The lower half of a robot's upper arm cover hides its drives and meets an upper half at the arm's mid-plane, which laps 5 mm over its outside. With x from the shoulder axis toward the elbow at 375 mm, y from the waist axis toward the column and depth below the mid-plane, it is held by M4 screws in two frame pads at x = 107 and 262, y = -38, depth 38 mm. Inside, a belt reaches 93 mm deep at x = -82, a motor extends to x = -187, the elbow's belt runs at 48 mm radius, and cables there reach y = -100.4; a 42 mm shaft leaves through the column side at the shoulder, and a 32 mm one at the elbow. It is wiped clean, takes only knocks, and is needed 60 times a year.

The contents are deep at the shoulder and shallow along the arm, so the shell follows them: 99 mm deep over the drives, 40 mm along the arm, and a round knuckle of 55 mm radius at the elbow. With a 2 mm wall that leaves about 4 mm to the deepest belt and 5 mm to the elbow's belt. The knuckle also widens to y = -103 for the cables.

Sixty a year suits vacuum forming in ABS over one former. The sides lean 3°, and the front wall of the deep part, beside the arm, 2°, so that the shell releases, and edges and bends are rounded so that the sheet isn't drawn thin.

Both shaft openings are open to the seam. The shell can then be put on from below with the joints assembled. They are 60 mm wide at the shoulder and 38 mm at the elbow, which clears the turning shafts.

The seam edge is a plain router cut, since the other half has the lap. The screw holes have 10 mm spot faces, because the formed wall varies.

The model, in CadQuery:

```python
"""Upper arm bottom shell."""

import math
import cadquery as cq

LINK = 375
CLEARANCE = {3: 3.4, 4: 4.5, 5: 5.5, 6: 6.6, 8: 8.5, 10: 11}
COLUMN_W = 80
FRAME_Y, FRAME_T = -21, 34  # the column's side of the upper arm frame
UPPER_SCREW_X = (107, 262)
WALL, DRAFT, SEAM_LOW, EDGE_R = 2, 3, -5, 8
SEAT_D, SEAT_DEPTH = 10, 0.3  # a formed wall varies, so its screws sit in spot faces
HOUSING = (-195, 85, -92, 47, 99)  # tail, front, outer side, column's side, half depth
HOUSING_R, HOUSING_TAIL_R, HOUSING_NOSE_R = 10, 16, 28
UPPER_Y, UPPER_H, FLARE = -11, 40, (143, 8)
KNUCKLE_R, KNUCKLE_X, KNUCKLE_Y, KNUCKLE_RAMP = 55, 294, (-103, 10), (304, 318, 336)
ROOT_R = 4
CREASE_R = 16
SHOULDER_HOLE = 60
ELBOW_HOLE = 38


def tan(angle):
    return math.tan(math.radians(angle))


def on_circle(x, r, angle):
    """The point at that angle on a circle round (x, 0)."""
    return (x + r * math.cos(math.radians(angle)), r * math.sin(math.radians(angle)))


def nearest(shapes, point):
    return min(shapes, key=cq.Vertex.makeVertex(*point).distance)


def drafted(plan, grow, height, creases=()):
    """A prism over the corners of plan that leans in from the seam; it is rounded at each x of creases."""
    outline = cq.Wire.makePolygon([cq.Vector(x, y, SEAM_LOW) for x, y in plan], close=True)
    foot = outline.offset2D(grow - SEAM_LOW * tan(DRAFT), "intersection")[0]
    if creases:
        corners = [nearest(foot.Vertices(), (x, y, SEAM_LOW)) for x, y in plan if x in creases]
        foot = foot.fillet2D(CREASE_R, corners)
    return (
        cq.Workplane("XY", origin=(0, 0, SEAM_LOW))
        .add(foot)
        .toPending()
        .extrude(height + grow - SEAM_LOW, taper=DRAFT)
    )


def oblong(x0, x1, y0, y1):
    return [(x0, y0), (x1, y0), (x1, y1), (x0, y1)]


def link_side(ridge, radius, grow):
    """A link's side: along the points of ridge, round its far axis and down to the seam."""
    r, ridge = radius + grow, [(x, z + grow) for x, z in ridge]
    x, z = ridge[-1]
    meets = math.degrees(math.atan2(z, x - LINK) - math.acos(r / math.hypot(x - LINK, z)))
    foot = (LINK + r / math.cos(math.radians(DRAFT)) - SEAM_LOW * tan(DRAFT), SEAM_LOW)
    return (
        cq.Workplane("XZ", origin=(0, LINK, 0))
        .moveTo(*on_circle(LINK, r, meets))
        .threePointArc(on_circle(LINK, r, (meets + DRAFT) / 2), on_circle(LINK, r, DRAFT))
        .polyline([foot, (ridge[0][0], SEAM_LOW), *ridge], includeCurrent=True)
        .close()
    )


def border(faces):
    edges = [edge for face in faces for edge in face.Edges()]
    return [edge for edge in edges if sum(edge.isSame(other) for other in edges) == 1]


def flanks(part, low=-math.inf, high=math.inf):
    """The edges round a link's sides between those y, where they meet its back."""
    sides = [face for face in part.faces().vals() if abs(face.normalAt().y) > 0.5 and low < face.Center().y < high]
    return [edge for edge in border(sides) if edge.Center().z > SEAM_LOW + 0.1]


def upper_skin(grow):
    """Housing and arm are drawn too wide, and blended; their outer side is then cut in one."""
    (tail, front, outer, inner, depth), (ramp, wide, inside), end = HOUSING, KNUCKLE_RAMP, LINK + 2 * KNUCKLE_R
    root, beyond = front - 15, 2 * outer

    r = depth + grow
    brow = math.degrees(math.acos((front + grow - 1) / r))
    nose_corner = on_circle(0, r, brow)
    tail_corner = (tail - grow + (depth - SEAM_LOW) * tan(DRAFT), r)
    side = (
        cq.Workplane("XZ")
        .moveTo(0, r)
        .threePointArc(on_circle(0, r, (90 + brow) / 2), nose_corner)
        .polyline([(front + grow + 1, SEAM_LOW), (tail - grow, SEAM_LOW), tail_corner], includeCurrent=True)
        .close()
        .val()
    )
    for (x, z), radius in ((tail_corner, HOUSING_TAIL_R), (nose_corner, HOUSING_NOSE_R)):
        side = side.fillet2D(radius + grow, [nearest(side.Vertices(), (x, 0, z))])
    housing = (
        cq.Workplane("XZ")
        .add(side)
        .toPending()
        .extrude(2 * LINK)
        .translate((0, LINK, 0))
        .intersect(drafted(oblong(-LINK, LINK, beyond, inner), grow, 2 * depth))
    )
    housing = housing.newObject(flanks(housing, outer)).fillet(HOUSING_R + grow)

    inner_side = [(root, beyond), (end, beyond), (end, KNUCKLE_Y[1]), (inside, KNUCKLE_Y[1]), (ramp, UPPER_Y), (FLARE[0], UPPER_Y), (root, FLARE[1])]
    outer_side = [(-LINK, outer), (ramp, outer), (wide, KNUCKLE_Y[0]), (end, KNUCKLE_Y[0]), (end, LINK), (-LINK, LINK)]
    skin = (
        link_side([(root + 5, UPPER_H), (KNUCKLE_X, UPPER_H)], KNUCKLE_R, grow)
        .extrude(2 * LINK)
        .intersect(drafted(inner_side, grow, 2 * KNUCKLE_R, (FLARE[0], ramp, inside)))
    )
    skin = skin.newObject([edge for edge in flanks(skin, outer) if edge.Center().x > root + 6]).fillet(EDGE_R + grow)
    skin = skin.union(housing)
    skin = skin.newObject([nearest(skin.edges().vals(), (front, outer, UPPER_H + grow))]).fillet(ROOT_R - grow)
    skin = skin.intersect(drafted(outer_side, grow, 2 * depth, (ramp, wide)))
    return skin.newObject(flanks(skin, high=HOUSING_R + outer)).fillet(EDGE_R + grow)


def half_shell(skin):
    above = cq.Workplane("XY").box(4 * LINK, 2 * LINK, LINK, centered=(True, True, False))
    return skin(0).cut(skin(-WALL)).intersect(above)


def upper_shell():
    shell = half_shell(upper_skin)
    for x, d in ((0, SHOULDER_HOLE), (LINK, ELBOW_HOLE)):
        shell = shell.cut(cq.Workplane("XZ", origin=(x, UPPER_Y, 0)).circle(d / 2).extrude(-COLUMN_W))
    return (
        shell.copyWorkplane(cq.Workplane("XY", origin=(0, FRAME_Y - FRAME_T / 2, UPPER_H)))
        .pushPoints([(x, 0) for x in UPPER_SCREW_X])
        .cboreHole(CLEARANCE[4], SEAT_D, SEAT_DEPTH, 2 * WALL)
    )


result = upper_shell().mirror("XY")
```
